The cut top of a stool leg needs a cover that also guides the 25 mm frame tube sliding through it. Taking the leg's top face as datum, the leg is 28 mm outside and 25.6 mm inside, has two opposite 5 mm holes 10 mm down, and has a locking hole that must stay clear from 29 mm down; at the lowest setting the frame tube starts to bend 2.3 mm above the face, and the leg can be pushed 1.5 mm further up before it stops. Side force from the leg reaches about 380 N. The part is handled with wet hands, pushed on without glue, and made 240,000 times a year.

A lip 2 mm thick fits under the bend at the lowest setting. With the leg pushed up to its stop, the lip reaches 1.2 mm into the bend, where the tube strays by only about 0.02 mm. The lip's 25.4 mm bore leaves the frame tube 0.4 mm of play, and it is 0.2 mm smaller than the leg's bore, so the tube meets plastic before aluminium. The side force gives 380 N / (25.4 x 2 mm) = 7.5 MPa, which PP carries.

Below the lip a 15 mm skirt covers the sawn edge and ends well above the locking hole. The outside is 32 mm, for a wall of about 2 mm.

Two pips reach 0.6 mm into the leg's holes and hold the collar without glue. They are cones, sloped both ways, so the moulded part strips off its core without moving tool parts. I estimate 100 N to pull the collar off, to be tested. A 0.5 mm chamfer at the mouth helps it on.

The part in CadQuery (millimetres):

```python
"""Collar. The lip's underside, which sits on the leg, is z = 0; two pips snap into the leg."""

import cadquery as cq

LEG_D = 28
COLLAR_D, COLLAR_H, COLLAR_LIP, COLLAR_BORE = 32, 17, 2, 25.4
CATCH = 0.6
CATCH_END = 10
PIP_D, PIP_TIP_D = 4.4, 2  # ramped both ways to strip off the core; about 100 N pulls the collar off
DRAFT = 1 / 100

skirt = COLLAR_H - COLLAR_LIP
collar = (
    cq.Workplane("XZ")
    .polyline([
        (COLLAR_D / 2, -skirt),
        (COLLAR_D / 2 - COLLAR_H * DRAFT, COLLAR_LIP),
        (COLLAR_BORE / 2, COLLAR_LIP),
        (COLLAR_BORE / 2, 0),
        (LEG_D / 2, 0),
        (LEG_D / 2 + skirt * DRAFT, -skirt),
    ])
    .close()
    .revolve(360, (0, 0), (0, 1))
)
collar = collar.faces(">Z").edges(cq.selectors.RadiusNthSelector(-1)).fillet(0.8)
collar = collar.faces("<Z").edges(cq.selectors.RadiusNthSelector(0)).chamfer(0.5)

tip = LEG_D / 2 - CATCH
pip = (
    cq.Workplane("XY", origin=(0, 0, -CATCH_END))
    .polyline([
        (0, tip),
        (PIP_TIP_D / 2, tip),
        (PIP_D / 2, tip + 1.5 * CATCH),
        (0, tip + 1.5 * CATCH),
    ])
    .close()
    .revolve(360, (0, 0), (0, 1))
)

result = collar.union(pip).union(pip.mirror("XZ"))
```
